A small fighting robot has three joints, at its waist and shoulders, where a bracket is carried by a single motor disc. A ring round each disc must stop the bracket from tipping.

- Datum: the fixed plate's face, on the joint axis. The 20 mm disc's face stands 4 mm above it.
- A steel shim, 20.2 x 35 mm and nominally 0.75 mm thick, lies between ring and bracket and turns with the bracket. It is laminated, and is peeled to suit each joint, from 1 mm down to 0.5 mm at the least.
- Two M2 pan heads, 4 mm across and 1.6 mm high, stand on the plate 12.7 mm from the axis.
- Tipping moment up to 4.3 N m; the joint swings up to 135 degrees either way.
- Greased at assembly, used indoors, never serviced.
- 900 a year.

The ring has to fill 4 - 0.75 = 3.25 mm between plate and shim, and slide on steel with only a film of grease. Acetal does that well, and turns cleanly from bar.

The outside is 35 mm, like the shim, because a wider ring lowers the force: 4.3 N m over a 17.5 mm radius is about 250 N at the edge. The bore is 20.2 mm, so the disc centres the ring with 0.1 mm all round.

The screw heads reach 14.7 mm from the axis. I therefore hollow the underside to 30 mm diameter and 1.75 mm deep, which clears the heads by 0.15 mm in height. A 1.5 mm web is left above them, and a foot 2.5 mm wide stands on the plate. Small 0.3 mm chamfers ease the foot's outer edge and the bore's lower edge, where the disc enters.

All rings are made to one height. The shim takes up the differences between joints.

The part in CadQuery (millimetres):

```python
"""Thrust ring."""

import cadquery as cq

T = 2
DISC_D = 20
TALL_UP = 6
THRUST_D, THRUST_ROOM, THRUST_BORE, THRUST_WEB, THRUST_LEAD = 35, 30, DISC_D + 0.2, 1.5, 0.3
SHIM_T = 0.75  # as peeled for a joint of nominal sizes
THRUST_H = TALL_UP - T - SHIM_T

bore, room, out, step, lead = THRUST_BORE / 2, THRUST_ROOM / 2, THRUST_D / 2, THRUST_H - THRUST_WEB, THRUST_LEAD
ring = (
    cq.Workplane("XZ")
    .polyline([
        (room, 0), (out - lead, 0), (out, lead), (out, THRUST_H),
        (bore, THRUST_H), (bore, step + lead), (bore + lead, step), (room, step),
    ])
    .close()
    .revolve(360, (0, 0, 0), (0, 1, 0))
)

result = ring
```
